In the head of a delivery robot a 165 x 100 mm touchscreen lies against the front housing and has to be held from behind, without hard pressure on its back, while fingers press it with up to 30 N. The same piece carries the screen's computer board.

Coordinates start at the middle of the head's face, with y to the back. The screen is centred at z -4.5 and its back is at y 8.5. Four M3 bosses end at y 11.2, at (±70, 51) and (±27, -59). The board is 100 x 60 mm with holes on 92 x 52 mm about (10, -10), and a flat cable runs to it from the screen's back at x 10, z 34. A camera board lies above, down to z 46.5 and back to y 11.6. We need 300 a year and have no moulds.

All the fixings lie in one plane, so a flat plate does it: 1.5 mm aluminium 5052-H32, laser cut and anodised, with nothing to fold. It rests on the bosses 2.7 mm behind the screen. Two strips of 4 mm foam go into that gap and are squeezed by a third, so the screen is held softly; how far it gives under a finger is to be tested.

The main area is 160 x 96 mm and ends at z 43.5, 3 mm below the camera board. Only four ears, 10 mm wide, reach beyond it to the screws. Four 4.2 mm holes on the board's pattern take pressed-in standoffs, which keep the board off the metal. A slot of 40 x 8 mm at z 34 lets the flat cable through by the shortest way.

The model, in build123d:

```python
"""Display retainer. x and z are the head's; y = 0 is the plate's front, which lies at y 11.2 in the head."""

import math
from build123d import *

SIDES = (1, -1)
COVER_T = 1.5
CLEAR = {3: 3.4, 4: 4.5, 5: 5.5, 6: 6.6}  # clearance holes, ISO 273
STANDOFF = {3: 4.2, 4: 7.1, 6: 8.7}  # clinch standoffs: hole
DISPLAY = (165, 100, 6)
DISPLAY_Z = -4.5
RETAINER_SCREWS = [(s * x, z) for x, z in ((70, 51), (27, -59)) for s in SIDES]
APP_HOLES = (92, 52)
APP_AT = (10, -10)


def grid(pitch, centre=(0, 0)):
    return sorted({(centre[0] + s * pitch[0] / 2, centre[1] + e * pitch[1] / 2) for s in SIDES for e in SIDES})


with BuildPart() as retainer:
    with BuildSketch(Plane.XZ):
        with Locations((0, DISPLAY_Z)):
            RectangleRounded(DISPLAY[0] - 5, DISPLAY[1] - 4, 6)
        for x, z in RETAINER_SCREWS:
            with Locations((x, z - math.copysign(6.5, z))):
                RectangleRounded(10, 20, 3)
        with Locations(*RETAINER_SCREWS):
            Circle(CLEAR[3] / 2, mode=Mode.SUBTRACT)
        with Locations(*grid(APP_HOLES, APP_AT)):
            Circle(STANDOFF[3] / 2, mode=Mode.SUBTRACT)
        with Locations((APP_AT[0], 34)):  # for the display's flat cable
            SlotOverall(40, 8, mode=Mode.SUBTRACT)
    extrude(amount=-COVER_T)

result = retainer.part
```
